When a filter cartridge leaves a plate reader, a sprung shutter follows it and covers the light opening. This part guides the shutter, and stops light from slipping past the filters in use.

- Mounted on the inner face of the bay's lid. The filter wheel turns with its face 6 mm from the lid.
- Positions: depth from the bay's mouth, width from mid-height.
- Shutter: 3 mm thick, lying on the lid. Its neck is 22 mm wide; its tail, 30 mm wide, begins at depth 58 when open. It must stop after moving 19 mm towards the mouth, and its front end leaves the bay.
- Shutter spring: pushes with up to 3.1 N against a wall at depth 76. It is 3 mm outside and 2.4 mm inside, 22 mm long with the shutter open and 41 mm with it shut. Its front 18 mm lies in a slot 3.4 mm wide in the shutter's rear end, at depth 54 to 72 when open.
- Beam: depth 24, through 18 mm filters with 16 mm clear.
- Outside, a lens block covers the lid to depth 48.
- Room: depth 0 to 94, 18 mm each side.
- Quantity: 800 a year, two per reader.

Two jobs share the 6 mm between lid and wheel. The guide is 5.7 mm thick, so it stands a nominal 0.3 mm from the wheel and leaves little room for light to pass around a filter. Its 15 mm hole is smaller than the filter's 16 mm clear opening and masks the beam.

The lid side has a 3.2 mm deep recess, 0.2 mm more than the shutter, which leaves a 2.5 mm floor. The recess is 22.5 mm wide for the neck and open at the front. From depth 39 it widens to 30.5 mm for the tail. That step stops the shutter after 58 - 39 = 19 mm, and the rear wall at depth 76 takes the spring.

With the shutter shut, 41 - 18 = 23 mm of the spring lies outside the shutter's slot. Left free, that is nearly eight times its diameter, where about four is the limit, so it could bow sideways and jam the shutter. A 2 mm steel rod, 35 mm long, therefore reaches forward inside the spring to depth 55. That is 1 mm short of the slot's end with the shutter open, and leaves 55 - (72 - 19) = 2 mm of the spring free with it shut. The rod is glued, after anodising, into a groove in the lid side at mid-width, 2.1 mm wide and 2.6 mm deep, from depth 76 to 90, so its axis is 1.6 mm from the lid. The spring is slid onto it before the shutter is laid in.

Both M3 threads are at depth 84, behind the recess. Further forward, the lens block hides the lid or the side walls are only 2.25 mm thick.

Stepped recesses in a thin block suit milling from 6061-T6 aluminium, with corner radii for a 4 mm cutter; the groove takes a 2 mm one. Black anodising reduces stray light.

The model, in OpenSCAD:

```openscad
// Shutter guide. x runs towards the lid, whose inner face is at BAY_OPEN;
// y is the depth from the bay's mouth, z the height from mid-height.

$fn = 96;

eps = 0.01;

SIDES = [-1, 1];
WHEEL_T = 17;
FILTER = 18;
FILTER_R = 16;
BAY_OPEN = 32;
AXLE_Y = 40;
GEAR_X = 9;
PLAY = 0.3;
GUIDE_SCREWS = [for (s = SIDES) [84, s * 10]];
SHUTTER_T = 3;
SHUTTER_HALF = [11, 15];
SHUTTER_NECK = 58;
SHUTTER_TRAVEL = 19;
SHUTTER_SEAT = 54;
SHUTTER_SPRING = 22;
ROD = 2;  // steel, 35 long, glued in to guide the spring from inside

BEAM_Y = AXLE_Y - FILTER_R;

face = GEAR_X + WHEEL_T + PLAY;
neck = SHUTTER_HALF[0] + 0.25;
tail = SHUTTER_HALF[1] + 0.25;
pocket = SHUTTER_T + 0.2;
groove = (pocket + ROD) / 2;  // the rod on its floor is in line with the spring

// A flat outline, its corners rounded by r: x0 and x1 are depths (y), z0 and z1 heights.
module panel(x0, x1, z0, z1, r = 0) {
    offset(r = r)
        offset(delta = -r)
            translate([x0, z0])
                square([x1 - x0, z1 - z0]);
}

// Holes through the guide, at (y, z).
module holes(points, d) {
    for (p = points)
        translate([p[0], p[1], face - eps])
            cylinder(d = d, h = BAY_OPEN - face + 2 * eps);
}

// Drawn flat as (y, z), then stood up along x.
rotate([90, 0, 90])
difference() {
    translate([0, 0, face])
        linear_extrude(BAY_OPEN - face)
            panel(1, 90, -17.5, 17.5);

    translate([0, 0, BAY_OPEN - pocket])
        linear_extrude(pocket + eps)
            for (p = [[-5, neck], [SHUTTER_NECK - SHUTTER_TRAVEL, tail]])
                panel(p[0], SHUTTER_SEAT + SHUTTER_SPRING, -p[1], p[1], r = 2.1);

    // Groove for the rod, from the recess out through the rear end.
    translate([0, 0, BAY_OPEN - groove])
        linear_extrude(groove + eps)
            panel(SHUTTER_SEAT + SHUTTER_SPRING - 1, 91, -ROD / 2 - 0.05, ROD / 2 + 0.05);

    holes([[BEAM_Y, 0]], FILTER - 3);
    holes(GUIDE_SCREWS, 3);
}
```
